A helicopter's rotor blade changes pitch by turning, with its grip, on a fixed pin in the hub. This is the pin. Distances run outward from the mast's axis.

- The blade pulls outward with 19 kN, for as long as the rotor turns, and lift adds about 120 N m of bending at the hub's face.
- Hub, in aluminium: a 20 mm bore from 51 to 118, crossed by a 10 mm bolt at 68.
- The grip brings three bearings: needles for a 20 mm shaft at 120 to 136, a roller thrust bearing of 20 x 35 x 10 at 158 to 168, and needles for a 28 mm shaft from 173.5, in a cup whose floor is at 188.
- The needles run on the pin itself, without inner rings.
- The grip turns to and fro by up to 8° on every turn of the rotor, at 857 rpm.
- Greased. Two to a rotor, 120 a year.

Needles need a glass-hard track, while the end with the cross hole must stay tough. A case-hardening steel gives both: 16MnCr5, turned, hardened only where the needles run, and ground there. Needles want h6, at most 0.013 mm under size; on tracks 0.03 mm under they would run too loose. So the tracks are ground to 20 h6 and 28 h6, and the model draws them in the middle of that, at 19.994 and 27.994 mm. The grinding runs on along the whole shank, which slides into the hub's bore.

The pull enters at a 33 mm collar, 5 mm thick, which rests on the thrust bearing. Its root shears at 19,000 / (π x 20 x 5) = 60 MPa. If shank and collar met in a sharp corner, the blade's pull could start a crack there. So that corner has a smooth radius of 0.3 mm, the most that the thrust bearing's washer clears; the pull peaks there at about 3.5 times the shank's 61 MPa, or 214 MPa. Lift bends the pin there too: the two sets of needles sit 53 mm apart, the outer one 13 mm beyond the corner, so at most 120 x 13 / 53 = 29 N m arrive, or 37 MPa, which peaks at about 2.8 times that, or 104 MPa. The steel's core bears the 318 MPa together, as it yields at about 590. The pull leaves through the 10 mm bolt. Beside that hole 123 mm² are left, so 155 MPa on average; this is the section to watch for fatigue. Eleven millimetres of metal remain behind the hole.

At the hub's face the 20 mm shank sees 61 MPa from the pull and 153 from bending. The shank sits 66 mm deep in the hub, which spreads that bending over a long bore and keeps most of it away from the hole.

Beyond the collar a 28 mm journal carries the outer needles. It ends at 187.5, half a millimetre short of the cup's floor.

The model, in CadQuery:

```python
"""Spindle."""

import cadquery as cq

BEARINGS = {"81104": (20, 35, 10)}
HUB_WINDOW = (27, 51)
SPINDLE_BOLT = (10, 35)
SPINDLE_BOLT_X = 68
FORK_X = 190
THRUST_X = 158
SPINDLE_D, JOURNAL_D, COLLAR = 19.994, 27.994, (THRUST_X + BEARINGS["81104"][2], THRUST_X + 15)  # 20 h6 and 28 h6, for the needles
COLLAR_D = 33
COLLAR_R = 0.3  # between shank and collar: the most that the thrust bearing's washer clears
EDGE = 0.5
START, END = HUB_WINDOW[1] + 1, FORK_X - 2.5


def make_spindle():
    # Shank, collar and journal
    spindle = (
        cq.Workplane("XY", origin=(0, 0, START))
        .circle(SPINDLE_D / 2)
        .extrude(COLLAR[0] - START)
        .faces(">Z")
        .workplane()
        .circle(COLLAR_D / 2)
        .extrude(COLLAR[1] - COLLAR[0])
        .faces(">Z")
        .workplane()
        .circle(JOURNAL_D / 2)
        .extrude(END - COLLAR[1])
    )

    # Outer corners are chamfered
    spindle = spindle.faces("<Z or >Z").edges().chamfer(EDGE)
    spindle = (
        spindle.edges("%CIRCLE")
        .filter(lambda e: abs(e.radius() - COLLAR_D / 2) < 0.01)
        .chamfer(EDGE)
    )

    spindle = (
        spindle.edges("%CIRCLE")
        .filter(lambda e: abs(e.radius() - SPINDLE_D / 2) < 0.01 and e.Center().z > SPINDLE_BOLT_X)
        .fillet(COLLAR_R)
    )

    bolt_hole = (
        cq.Workplane("XZ", origin=(0, 0, SPINDLE_BOLT_X))
        .circle(SPINDLE_BOLT[0] / 2)
        .extrude(20, both=True)
    )
    return spindle.cut(bolt_hole)


result = make_spindle()
```
